The lower end of a servo's fastest gear shaft needs a plain bearing. Its hardened journal is 1.97 mm across and 2.9 mm long, and ends in a 0.3 mm chamfer. At the journal's root is a 0.2 mm radius, and above that a gear's flat hub, 4.4 mm across, rests on the bearing.

The bearing goes into an anodised aluminium pad, 7 mm wide and 4 mm thick, directly over the motor. Leave 1 mm of the pad below it. The seat next to it in the same pad is cut at 4.5 mm, and one cutter for both would save a tool change.

Load: 90 N sideways at a stall. Speed: 4,500 rpm when unloaded. There is grease at assembly and none later. 20,000 a year.

Brass runs well against a hardened journal on a single greasing, and C360 turns quickly from bar.

The pad allows 3 mm of depth, and I use all of it. Between the journal's end chamfer and the bush's lead-in, 2.4 mm actually carries, so the pressure at a stall is 90/(1.97 × 2.4) = 19 MPa. The bore is reamed to 2.0 mm, for 0.03 mm of running play.

Outside, I take the 4.5 mm of the neighbouring seat. That gives a 1.25 mm wall in the bush and leaves 1.25 mm of aluminium on each side of it. The outside is knurled 0.05 mm over size, so it grips when pressed in.

The upper mouth has a 0.2 mm lead-in, which clears the radius at the journal's root and lets the gear's hub sit flat on the end face.

CAD program (build123d, mm):

```python
"""Small bush, drawn upside down: its upper mouth, with the lead-in, lies on z = 0. The knurl is drawn plain."""

from collections import namedtuple
from build123d import *

LEAD_IN = 0.3
EDGE_BREAK = 0.2
SHOULDER_R = 0.2
Bush = namedtuple("Bush", "d length bore")
SMALL_BUSH = Bush(4.5, 3, 2)
BUSH_PRESS = 0.05  # the bushes are knurled over this press


def blank_profile(steps, end=LEAD_IN):
    """Radius and height along a stepped blank, with both ends chamfered; a small step down is a cone."""
    points, z = [], 0
    for d, length in steps:
        cone = LEAD_IN if points and 0 < points[-1][0] - d / 2 < SHOULDER_R else 0
        points += [(d / 2, z + cone), (d / 2, z + length)]
        z += length
    (low_r, _), (high_r, _) = points[0], points[-1]
    return [(low_r - end, 0), (low_r, end), *points[1:-1], (high_r, z - end), (high_r - end, z)]


def bush_profile(sizes):
    return blank_profile([(sizes.d + BUSH_PRESS, sizes.length)])


sizes = SMALL_BUSH

bore_r = sizes.bore / 2
with BuildPart() as sleeve:
    with BuildSketch(Plane.XZ):
        Polygon((bore_r, EDGE_BREAK), (bore_r + EDGE_BREAK, 0), *bush_profile(sizes), (bore_r, sizes.length), align=None)
    revolve(axis=Axis.Z)

result = sleeve.part
```
